Behind each plunger's water seals, something must carry their thrust back into the crankcase while letting leaked water escape. Sizes are from the crankcase's floor, positive toward the seals (mm).

Requirements:
- Floor: a flat ring from 27 to 30.5 across, at the bottom of a 30.5 pocket; the next cylinder is 30 away
- Seal case at 24: its rim, from 25 to 29 across, pushes back with 3.0 kN at every stroke
- A soft seal, 18 x 24, lies in the end of that case and must not fall out
- An 18 plunger slides through at the seal end
- A slinger 22 across moves inside, between 4.1 and 18.3
- Leaked water must drain sideways near the floor, whichever way round the part is fitted
- Water up to 60 °C
- 18,000 a year

The thrust should run straight from rim to floor, so the part is a plain sleeve, 24 mm long with a 2.5 mm wall. It is 29 mm across at the seal case and 29.8 at the floor, and that taper is also the mould's draft.

I mould it in PPS with 40% glass, which stays stiff in warm water and doesn't corrode. The wall carries about 3,000 / 177 mm² = 17 MPa where it is notched. The floor only touches it outside 27 mm, on some 104 mm², so the foot bears 29 MPa.

At the seal end a lip closes in to 19 mm. It keeps the soft seal in its case and clears the plunger by 0.5 mm a side. Below the lip the bore is at least 24 mm, so the slinger has 1 mm all round.

Three notches, 5 mm wide and high, are cut in the foot at 120 degrees. However the sleeve is turned, at least one lies below the rod.

CAD program (FreeCAD, mm):

```python
"""Seal retainer. Carries the thrust of the high-pressure seal from the seal case into the crankcase."""

import math

import FreeCAD as App
import Part
from FreeCAD import Vector

CASE_COLLAR_D = 29
SLEEVE_L, SLEEVE_FOOT_D, SLEEVE_WALL, SLEEVE_LIP_D, SLEEVE_NOTCH = 24, 29.8, 2.5, 19, 5

inside = CASE_COLLAR_D / 2 - SLEEVE_WALL
sleeve = Part.makeCone(SLEEVE_FOOT_D / 2, CASE_COLLAR_D / 2, SLEEVE_L)
bore = Part.makeCone(SLEEVE_FOOT_D / 2 - SLEEVE_WALL, inside, SLEEVE_L - SLEEVE_WALL)
lip = Part.makeCone(
    SLEEVE_LIP_D / 2 + 0.05, SLEEVE_LIP_D / 2, SLEEVE_WALL, Vector(0, 0, SLEEVE_L - SLEEVE_WALL)
)
sleeve = sleeve.cut(bore).cut(lip)

notch_top = SLEEVE_NOTCH / 2 - SLEEVE_NOTCH / math.tan(math.radians(83))
notch = Part.Face(Part.makePolygon([
    Vector(-SLEEVE_NOTCH / 2, 0, 0),
    Vector(SLEEVE_NOTCH / 2, 0, 0),
    Vector(notch_top, 0, SLEEVE_NOTCH),
    Vector(-notch_top, 0, SLEEVE_NOTCH),
    Vector(-SLEEVE_NOTCH / 2, 0, 0),
])).extrude(Vector(0, -CASE_COLLAR_D, 0))
for turn in (0, 120, 240):  # however it is turned, one notch drains below the rod
    sleeve = sleeve.cut(notch.rotated(Vector(0, 0, 0), Vector(0, 0, 1), turn))

result = sleeve
Part.show(result)
```
